A drone's camera head weighs 0.55 kg and hangs from a pan motor; this piece carries the motor on four soft dampers. From the pan axis, the dampers stand 47 mm fore and aft and 20 mm to each side. They have M4 threads in 12 mm end faces and a stiffness of 2 N/mm each. The motor is fixed from above by four M3 screws on a 32 mm circle, at 45 degrees to the fore-and-aft line. A slip ring 11 mm across drops through the middle and rests on a 20 mm flange. A controller, 24 x 26 mm, sticks on top, centred 33 mm ahead. A hard landing pulls down with 43 N. 150 a year.

The plate must be much stiffer than the dampers, so that they alone set how the camera swings. Every feature is an outline or a plain hole, so 2 mm 6061-T6 sheet, laser cut and anodised, is enough.

Along the 94 mm between damper rows the plate's stiffness is about 48 x 70,000 x 37 / 94³ = 150 N/mm. The four dampers together have 8. In a hard landing the section through the middle hole sees 43 x 94 / 4 / 28 mm³ = 36 MPa, far below yield.

The outline is 110 x 56 mm, which leaves 8 mm from each damper's centre to the edge and a flat area for the controller. Corners have an 8 mm radius. The middle hole is 14 mm: it clears the slip ring's body and still supports its flange. Screw holes are 4.5 and 3.4 mm.

The model, in FreeCAD:

```python
"""Gimbal plate."""

import math

import FreeCAD as App
import Part
from FreeCAD import Vector

CLEAR = {2: 2.4, 2.2: 2.5, 2.5: 2.9, 2.9: 3.2, 3: 3.4, 4: 4.5, 5: 5.5}  # clearance holes by screw size
DAMPERS = (94, 40)
PAN_MOTOR = (46, 22, 12, 26, 32, 3)


def grid(dx, dy, x=0, y=0):
    return [(x + i * dx / 2, y + j * dy / 2) for i in (-1, 1) for j in (-1, 1)]


def ring_of(diameter, count=4, start=0):
    angles = [math.radians(start + 360 * k / count) for k in range(count)]
    return [(diameter / 2 * math.cos(a), diameter / 2 * math.sin(a)) for a in angles]


GIMBAL_PLATE_T = 2


def hole(radius, x=0, y=0):
    """A cutter right through the plate."""
    return Part.makeCylinder(radius, GIMBAL_PLATE_T + 2, Vector(x, y, -GIMBAL_PLATE_T / 2 - 1))


length, width = DAMPERS[0] + 16, DAMPERS[1] + 16
deck = Part.makeBox(length, width, GIMBAL_PLATE_T, Vector(-length / 2, -width / 2, -GIMBAL_PLATE_T / 2))
corners = [e for e in deck.Edges if abs(e.CenterOfMass.z) < 1e-6]
deck = deck.makeFillet(8, corners)

holes = [hole(PAN_MOTOR[2] / 2 + 1)]
holes += [hole(CLEAR[4] / 2, x, y) for x, y in grid(*DAMPERS)]
holes += [hole(CLEAR[3] / 2, x, y) for x, y in ring_of(PAN_MOTOR[4], start=45)]

result = deck.cut(holes)
Part.show(result)
```
